A whistle's piston follows a cam through this lever, and so plays the tune. Datum: the lever's pivot; x to the right, y to the back.

The cam's axis is at (-1.2, 21.4). The cam is 1 mm thick, brass, with radii from 14.6 to 17.4 mm. The lever must touch it near (4.2, 6), level with the cam's edge.

The piston moves along y and needs 12 mm of stroke. Its rod carries a crosshead 0.8 mm thick, 8 mm above the cam and centred on y = 2 at mid-stroke, which two upright 1 mm pins on the lever drive both ways at x = -26 with little slack.

A wire spring of 0.4 mm comes from a stud at (19, -0.5) and holds the lever on the cam with up to 1 N mm. On its way it passes in front of a post of 2.6 mm diameter at (8, 0.5), and must not touch it in any position.

The lever is joined to a brass hub with a 2.55 mm spigot. 300 a year.

The cam and the spring touch the lever at one height, and the pins reach up to the crosshead, so a flat lever does, laser-cut from 0.8 mm mild steel. It stays within the cam's 1 mm edge, and steel slides better on the brass cam than brass would.

The cam arm is 7.3 mm long and the piston arm 26.1 mm. A swing of 13.3 degrees each way gives 2 × 26.1 × sin 13.3° = 12 mm. The nose has a radius of 0.5 mm, small enough to follow the tune's short steps.

Two holes of 1.05 mm, 1.9 mm apart, take the pins. At mid-stroke they leave 0.9 mm for the 0.8 mm crosshead, 0.1 mm of slack. At both ends, where the lever stands aslant, about half of that remains.

The spring bears on a round heel of 0.7 mm radius at (3, -1.8). The heel stands so far forward to carry the wire past the post even when the lever swings it back. Round the 2.6 mm hub hole is a boss of 4.4 mm, which gives the solder a face.

The part in FreeCAD (millimetres):

```python
"""Pitch lever."""

import math
import FreeCAD as App
import Part
from FreeCAD import Vector


def polar(radius, angle, centre=(0, 0)):
    return (centre[0] + radius * math.cos(math.radians(angle)), centre[1] + radius * math.sin(math.radians(angle)))


def bearing(a, b):
    return math.degrees(math.atan2(b[1] - a[1], b[0] - a[0]))


SEAM = 0.05
PLAY = 0.1
PIN = 1
LEVER_T = 0.8
HUB_SEAT = 2.6
HUB_FLANGE = 4.4
PITCH = (10, -23.5)
PITCH_NOSE = (14.2, -17.5)
PITCH_PIN = (-16, -21.5)
NOSE_R = 0.5


def rounded(points, radii):
    """Lines through the points, with a tangent arc at each corner that has a radius."""
    count = len(points)
    ways = [(b - a).normalize() for a, b in zip(points, points[1:] + points[:1])]
    arcs, ends = [], []
    for k, point in enumerate(points):
        if not radii[k]:
            arcs.append(None)
            ends.append((point, point))
            continue
        before, after = ways[k - 1], ways[k]
        half = before.getAngle(after) / 2
        reach = radii[k] * math.tan(half)
        a, b = point - before * reach, point + after * reach
        middle = point + (after - before).normalize() * (radii[k] / math.cos(half) - radii[k])
        arcs.append(Part.Arc(a, middle, b).toShape())
        ends.append((a, b))
    edges = []
    for k in range(count):
        if arcs[k]:
            edges.append(arcs[k])
        edges.append(Part.LineSegment(ends[k][1], ends[(k + 1) % count][0]).toShape())
    return Part.Wire(edges)


def outline(points, origin=(0, 0)):
    """A face from corners (x, y) and rounded corners (x, y, radius), seen from origin."""
    return Part.Face(rounded([Vector(p[0] - origin[0], p[1] - origin[1], 0) for p in points], [p[2] if len(p) > 2 else 0 for p in points]))


def disc(centre, d, origin=(0, 0)):
    return Part.makeCylinder(d / 2, LEVER_T, Vector(centre[0] - origin[0], centre[1] - origin[1], 0))


def lever(pivot, edge, discs=(), holes=(), boss=HUB_FLANGE):
    """A flat lever about its pivot, bored for the hub; discs and holes are (centre, diameter)."""
    part = outline(edge, pivot).extrude(Vector(0, 0, LEVER_T))
    part = part.multiFuse([disc(at, d, pivot) for at, d in [(pivot, boss), *discs]]).removeSplitter()
    for at, d in [(pivot, HUB_SEAT), *holes]:
        part = part.cut(disc(at, d, pivot))
    return part


PISTON_PINS = [(PITCH_PIN[0], PITCH_PIN[1] + side * (LEVER_T + PLAY + PIN) / 2) for side in (-1, 1)]
PITCH_HEEL = (13, -25.3)
HEEL_R = 0.7


def nose(centre, pivot):
    """Corners of an arm that tapers from the pivot to a cam nose."""
    way = bearing(pivot, centre)
    return [polar(1.3, way - 90, pivot), polar(NOSE_R - 0.02, way - 90, centre), polar(NOSE_R - 0.02, way + 90, centre), polar(1.3, way + 90, pivot)]


x, y = PITCH_PIN
edge = [(10, -24.7), polar(0.5, -90, PITCH_HEEL), polar(0.6, 90, PITCH_HEEL), *nose(PITCH_NOSE, PITCH), (x + 4, y + 0.7, 2), (x + 1, y + 2.2, 1), (x - 1.1, y + 2.2, 1), (x - 1.1, y - 2.2, 1), (x + 1, y - 2.2, 1), (x + 4, y - 0.9, 2)]

result = lever(PITCH, edge, [(PITCH_NOSE, 2 * NOSE_R), (PITCH_HEEL, 2 * HEEL_R)], [(at, PIN + SEAM) for at in PISTON_PINS])
Part.show(result)
```
